- Fixes a screw cylinder to its machine and closes the barrel's front. Everything is measured forward from the barrel's front face.
- Barrel: 80 mm square, four M8 threads on a 64 mm square, 22 mm deep.
- Machine: flat face, 65 mm pilot bore 4 mm deep and open ahead for the rod, four M8 fixings on 98 x 64 mm, with 130 x 90 mm free around the axis.
- A guide sleeve sits on the axis: collar 70 mm across from 0 to 4 mm, then a 61.97 mm nose up to 16 mm. It must be centred and trapped, but not clamped.
- Directly ahead of the nose sits a rod wiper, 58 mm outside and 5 mm long. The 50 mm rod passes through.
- Loads: 15 kN push and pull.
- Splashes and dust; 400 a year.

The machine's screws stand 17 mm outside the barrel's, so a push bends this plate. At 15 kN the moment is 7,500 N x 17 mm = 127 Nm. Beside the bore about 18 x 15.8 mm of section remains, which gives 170 MPa. C45 carries that with a factor of about two, and flexes a third as much as aluminium. Zinc plating handles the splashes.

It is milled from plate to 115 x 80 x 20 mm, with a 65 x 3 mm pilot. The wiper seat, the 62 mm sleeve bore and the collar recess are bored from the rear, so they share one axis. The recess is 4.2 mm deep for a 4 mm collar: the flange bears on the barrel, and the sleeve keeps 0.2 mm of play.

The barrel's screw heads sink 8.5 mm, clear of the machine's face. Their counterbores leave only 1 mm to the top and bottom edges, which I accept.

CAD program (build123d, mm):

```python
"""Front flange. z = 0 is the plate's front face and z points back to the barrel, whose front face is at z = 20."""

import math
from build123d import *

EDGE = 0.5  # lead-in chamfer
SMALL_EDGE = 0.3
STAND_OFF = 0.3  # from the sleeve's nose to the step ahead of it, so that the collar meets its recess first
CLEARANCE = {3: 3.4, 4: 4.5, 5: 5.5, 6: 6.6, 8: 9}
COUNTERBORE = {4: 8, 5: 9.5, 8: 14}
FLANGE_W, FLANGE_H, FLANGE_T, FLANGE_CORNER = 115, 80, 20, 2.5
PILOT_D, PILOT_H = 65, 3
MOUNT_X, MOUNT_Y = 98, 64
TIE_SQUARE, TIE = 64, 8  # the M8 screws at the barrel's corners
TIE_SINK = 8.5
WIPER_LIP_D, WIPER_D, WIPER_W, WIPER_AT = 54, 58, 5, -1  # groove of a DH 50 wiper
GUIDE_NOSE_D = 62
GUIDE_COLLAR_D = 70
GUIDE_COLLAR_L = 4
GUIDE_COLLAR_PLAY = 0.2  # the flange bears on the barrel and shuts it; its recess only traps the collar
X_GUIDE = WIPER_AT + WIPER_W


def lands(start, *steps, inside=False):
    """The (diameter, z) outline of a stepped shaft or bore. A step is (diameter, its end, chamfer at its start, chamfer at its end)."""
    way, points = (2 if inside else -2), []
    for d, end, first, last in ((*step, 0, 0)[:4] for step in steps):
        points += [(d + way * first, start), (d, start + first)] if first else [(d, start)]
        points += [(d, end - last), (d + way * last, end)] if last else [(d, end)]
        start = end
    return [p for k, p in enumerate(points) if k == 0 or math.dist(p, points[k - 1]) > 1e-6]


def half_section(outside, inside=None):
    """The sketch to revolve, between an outside and an inside outline."""
    inside = inside or [(0, outside[0][1]), (0, outside[-1][1])]
    with BuildSketch(Plane.XZ) as section:
        with BuildLine():
            Polyline([(d / 2, z) for d, z in outside + inside[::-1]], close=True)
        make_face()
    return section.sketch


def corners(width, height):
    return [(width / 2, height / 2), (-width / 2, height / 2), (-width / 2, -height / 2), (width / 2, -height / 2)]


TIE_HOLES = corners(TIE_SQUARE, TIE_SQUARE)
MOUNT_HOLES = corners(MOUNT_X, MOUNT_Y)
GUIDE_SEAT_AT = X_GUIDE - STAND_OFF
GUIDE_RECESS_L = GUIDE_COLLAR_L + GUIDE_COLLAR_PLAY
FLANGE_INSIDE = lands(-PILOT_H, (WIPER_LIP_D, WIPER_AT, SMALL_EDGE), (WIPER_D, GUIDE_SEAT_AT), (GUIDE_NOSE_D, FLANGE_T - GUIDE_RECESS_L, 0, EDGE),
                      (GUIDE_COLLAR_D + 0.5, FLANGE_T, 0, EDGE), inside=True)

with BuildPart() as part:
    with BuildSketch() as outline:
        Rectangle(FLANGE_W, FLANGE_H)
        chamfer(outline.vertices(), FLANGE_CORNER)
    extrude(amount=FLANGE_T)
    chamfer(part.edges().group_by(Axis.Z)[0] + part.edges().group_by(Axis.Z)[-1], SMALL_EDGE)
    revolve(half_section(lands(-PILOT_H, (PILOT_D, 0, EDGE))), Axis.Z)
    revolve(half_section(FLANGE_INSIDE), Axis.Z, mode=Mode.SUBTRACT)
    with Locations(Plane.YX):
        with Locations([(y, x) for x, y in TIE_HOLES]):
            CounterBoreHole(CLEARANCE[TIE] / 2, COUNTERBORE[TIE] / 2, TIE_SINK)
        with Locations([(y, x) for x, y in MOUNT_HOLES]):
            CounterSinkHole(CLEARANCE[8] / 2, CLEARANCE[8] / 2 + EDGE, counter_sink_angle=90)

result = part.part
```
